In a motor's spring-applied brake, three of these stand between the magnet yoke and a fixed plate, each round an M2.5 screw 21 mm from the axis, and their height decides the air gap. Between the two faces lie an armature 2.5 mm thick, a friction disc 3 mm thick and 36 mm across, and a gap that must be 0.12 mm within 0.02, although armature and disc vary from piece to piece. The armature slides along the three and leans on them with about 6 N each when the brake holds; its notches will be cut to suit, and 90,000 are needed a year.

The height is 0.12 + 2.5 + 3 = 5.62 mm, and it is the size that matters most. Rather than hold armature and disc to hundredths, I grind the spacers' ends in classes 0.02 mm apart. The assembler measures the two pieces and picks the class that fits.

The body is a plain tube. At 90,000 a year it is cold-headed as a cup and pierced, with little waste, then ground. C10C heads well.

The 2.7 mm bore clears the screw. The outside is 4.5 mm, which leaves a wall of 0.9 mm and keeps 0.75 mm from the friction disc's rim. It is also the rail for the armature, so it stays straight over the full height, with only a 0.2 mm chamfer at each end.

The part in build123d (millimetres):

```python
"""Brake spacer."""

from build123d import *

BREAK = 0.2  # broken edges
AIR_GAP = 0.12  # new; set within 0.02 by the class of the spacers
ARMATURE_T = 2.5
LINING = (36, 3)  # friction disc: diameter and thickness
SPACER_D = 4.5
SPACER_BORE = 2.7
SPACER_L = AIR_GAP + ARMATURE_T + LINING[1]


def ring_section(bore, outside, height, edge=0):
    """Half the section of a plain ring, with its edges chamfered by edge."""
    with BuildSketch(Plane.XZ) as half:
        with Locations(((bore + outside) / 4, height / 2)):
            Rectangle((outside - bore) / 2, height)
        if edge:
            chamfer(half.vertices(), edge)
    return half.sketch


with BuildPart() as spacer:
    revolve(ring_section(SPACER_BORE, SPACER_D, SPACER_L))
    chamfer(spacer.edges().filter_by(GeomType.CIRCLE).group_by(SortBy.RADIUS)[-1], BREAK)

result = spacer.part
```
